Between a servo motor's power receptacle and the box below it, a seal must keep out water jets and oil mist (IP65). The receptacle's flange is 57.2 mm square with four M4 screws on a 44.45 mm square about its centre; the box has a 46 mm opening there. Round each screw sits a serrated washer, 8 mm across and 0.8 mm thick, which must bite bare metal on both sides to earth the shell. 5,000 a year are needed.

The washers set the gap at 0.8 mm, so the seal is made 1 mm thick and is squeezed by 20 % however hard the screws are tightened. NBR stands oil and coolant.

Its holes are 8 mm, the size of the washers, which lets these touch metal and keeps them centred round the screws. About 4.4 mm of rubber remains between each hole and the 46 mm window, so water that creeps down a screw still meets a seal before the wiring.

The outline is 58.6 mm square with 3 mm corners, 0.7 mm past the flange on each side. A flat shape with plain holes is cut from sheet on a steel-rule die, which costs little at this volume.

The part in CadQuery (millimetres):

```python
"""Power gasket."""

import cadquery as cq

GASKET_T = 1
LOCK_WASHER_D = 8
BOX_OPENING = 46
POWER = dict(flange=57.2, pitch=44.45)  # size 32


def square_gasket(width, window, pitch, hole):
    return (
        cq.Workplane("XY")
        .rect(width, width)
        .extrude(GASKET_T)
        .edges("|Z")
        .fillet(3)
        .cut(cq.Workplane("XY").circle(window / 2).extrude(GASKET_T))
        .cut(
            cq.Workplane("XY")
            .rarray(pitch, pitch, 2, 2)
            .circle(hole / 2)
            .extrude(GASKET_T)
        )
    )


POWER_GASKET = (POWER["flange"] + 1.4, BOX_OPENING, POWER["pitch"], LOCK_WASHER_D)

result = square_gasket(*POWER_GASKET)
```
